This clamp holds a fuse holder on a busbar and presses the copper contact against it. Datum: bar's front face and middle height.

- Bar 30 mm wide, 5 or 10 mm thick; next bar 60 mm higher. The clamp goes over the top edge, through the 30 mm gap, with 1.5 mm of insulation on its top.
- On the bar's front lie copper 5 mm thick, a steel plate 3 mm thick, and two conical washers, 4 mm high unloaded, 3 mm flat.
- An M10 x 1.5 screw, 7.5 mm above the middle, pushes on the washers and draws the clamp forward with 4 to 7.2 kN. Its pin is riveted into the plate inside the clamp, by a tool from behind.
- A moulded floor 29 mm in front of the bar limits the travel.
- Copper beneath it is 28.5 mm wide.
- Dry indoor air; 12,000 a year.

The shape is a C of constant profile, so at 12,000 a year I press it from iron-copper-carbon powder along its 26 mm width, sinter it and tap it.

The C is 23.5 mm open: 4 + 3 + 5 + 10 for the stack, and 1.5 to slip on. The front arm is 9 mm thick. On a 5 mm bar the clamp moves 11.5 - 5 = 6.5 mm and ends 27.5 mm in front, 1.5 mm short of the floor.

The bridge is 11 mm high. At 7.2 kN, 13 mm off its middle, bending gives 179 MPa and tension 25, so about 200 MPa. The inside corners see more. They have round reliefs of 4 and 2.5 mm radius, and the steel is hardened to 30 HRC. The hook is 12 mm thick, with a 2.5 mm lead-in at its tip. The tap drill runs on through it, so the riveting tool can reach the screw's pin. Zinc flake keeps off rust.

CAD program (CadQuery, mm):

```python
"""Bar clamp. y = 127 is the bar's front face, and y rises to the rear; z = 0 is the bar's middle height."""

import math
import cadquery as cq

BAR_Y = 127
BAR_HALF = 15
BAR_GAP = 11.5
TRACK_T = 5
FOOT_Y = BAR_Y - TRACK_T
CLAMP_W = 26
CLAMP_ARM = 9
CLAMP_LOW = -2
CLAMP_HIGH = 26
HOOK = 12
HOOK_TIP = 1
LEAD_IN = 2.5
CLAMP_SCREW = 7.5
CLAMP_SCREW_D = 10
CLAMP_PITCH = 1.5
THROAT_R, HOOK_R = 4, 2.5
DISC_H = 2
CAP_LOW = 16.5
THRUST_T = 3
THRUST_Y = FOOT_Y - THRUST_T
THROAT = THRUST_Y - 2 * DISC_H
CLAMP_FRONT, CLAMP_BACK = THROAT - CLAMP_ARM, BAR_Y + BAR_GAP + HOOK


def clamp_body():
    """The C that hangs over the bar and the copper on its front, in y and z."""
    root, jaw = THROAT + THROAT_R / 2, BAR_Y + BAR_GAP
    relief_low = BAR_HALF - THROAT_R - math.sqrt(THROAT_R**2 - (root - THROAT) ** 2)
    body = (
        cq.Workplane("YZ")
        .moveTo(CLAMP_FRONT, CLAMP_LOW)
        .lineTo(THROAT, CLAMP_LOW)
        # round reliefs ease both inside corners; the hook's also clears the bar's edge
        .lineTo(THROAT, relief_low)
        .threePointArc((root - THROAT_R, BAR_HALF - THROAT_R), (root, BAR_HALF))
        .lineTo(jaw, BAR_HALF)
        .threePointArc((jaw + HOOK_R, BAR_HALF - HOOK_R), (jaw, BAR_HALF - 2 * HOOK_R))
        .lineTo(jaw, HOOK_TIP + LEAD_IN + 1)
        .lineTo(jaw + LEAD_IN, HOOK_TIP)
        .lineTo(CLAMP_BACK, HOOK_TIP)
        .lineTo(CLAMP_BACK, CLAMP_HIGH)
        .lineTo(CLAMP_FRONT, CLAMP_HIGH)
        .close()
        .extrude(CLAMP_W / 2, both=True)
    )
    body = (
        body.edges("|X")
        .filter(lambda e: e.Center().y < CLAMP_BACK - 1 and not CLAMP_SCREW < e.Center().z < CAP_LOW)
        .fillet(1.5)
    )
    body = body.edges("|X and >Y").fillet(5)
    body = body.edges(cq.selectors.NearestToPointSelector((0, jaw, BAR_HALF - 2 * HOOK_R))).fillet(0.5)
    grooves = (  # grooves that key the moulded insulation
        cq.Workplane("YZ")
        .pushPoints([(CLAMP_FRONT + 5, CLAMP_HIGH + 0.4), (CLAMP_BACK + 0.4, CAP_LOW + 2.5)])
        .circle(1.2)
        .extrude(CLAMP_W / 2 + 1, both=True)
    )
    return body.cut(grooves)


# M10; the tap drill runs on through the hook, for the riveting peen
screw_axis = cq.Workplane("XZ", origin=(0, CLAMP_FRONT, CLAMP_SCREW))
thread = screw_axis.circle(CLAMP_SCREW_D / 2).extrude(-(CLAMP_ARM + 2))
tap_drill = screw_axis.circle((CLAMP_SCREW_D - CLAMP_PITCH) / 2).extrude(-(CLAMP_BACK - CLAMP_FRONT + 1))

result = clamp_body().cut(thread).cut(tap_drill)
```
